Slotted light sensors along a linear stage must see the table arrive. This part rides on the table and interrupts their beams.

Heights are from the screw's axis:

- Table: upright side face from 1 to 25 mm above the axis, 54 mm long; two M3 threads, 6.5 mm deep, 8 mm apart along the travel, 10.5 mm above the axis
- Sensors: slot 5 mm wide, its middle 4.3 mm outboard of that face; open at the top, 2.5 mm below the axis, with its floor 11.5 mm below
- Keep at least 1.5 mm from the slot's sides and floor
- Travel: through the slots at up to 500 mm/s, both ways
- Load: none but its own inertia
- Dry hall, light dust
- 1,500 a year

A strip that hangs from the table into the slot does the job, provided that it is cranked outward to the slot's middle.

I cut it by laser from 1 mm 304 sheet and press both bends in one stroke of an offset tool, with a 1 mm inside radius. The 0.8 mm of flat between them is too short to bend them one by one in a vee die. The crank is 3.8 mm, which puts the sheet's middle 4.3 mm outboard and leaves 2 mm to each side of the slot. The lower end stops 9.3 mm below the axis, 2.2 mm above the floor.

The flag is 16 mm long, enough for both screws at 8 mm pitch, and blocks the beam over that whole length. Stainless needs no paint that could flake into a sensor.

It is no handle. Pulled outward at its tip, 17 mm below the screw heads' edge, a 16 x 1 mm section yields at about 35 N.

CAD program (build123d, mm):

```python
"""Flag. It lies on the table's side face at x = 0, with -X outboard, Y up from the screw's axis and Z along the travel. It carries no load, and is no handle: some 35 N at its tip bend it."""

from build123d import *

CLEAR = {2.5: 2.9, 3: 3.4, 4: 4.5, 5: 5.5}
FLAG_T, FLAG_L, FLAG_OFFSET, FLAG_R = 1, 16, 3.8, 1
FLAG_TOP, FLAG_STEP, FLAG_BOTTOM = 15, 3.5, -9.3
FLAG_SCREW_Y = 10.5
FLAG_SCREW_PITCH = 8


def face_left(x):
    """A plane at x that looks to the left; its x runs along Z."""
    return Plane((x, 0, 0), x_dir=(0, 0, 1), z_dir=(-1, 0, 0))


mid = -FLAG_T / 2
with BuildPart() as flag:
    with BuildSketch():
        with BuildLine():
            FilletPolyline((mid, FLAG_TOP), (mid, FLAG_STEP), (mid - FLAG_OFFSET, FLAG_STEP), (mid - FLAG_OFFSET, FLAG_BOTTOM), radius=FLAG_R + FLAG_T / 2)
        trace(line_width=FLAG_T)
    extrude(amount=FLAG_L / 2, both=True)
    with Locations(face_left(-FLAG_T)), Locations((0, FLAG_SCREW_Y)), GridLocations(FLAG_SCREW_PITCH, 0, 2, 1):
        Hole(CLEAR[3] / 2, FLAG_T)

result = flag.part
```
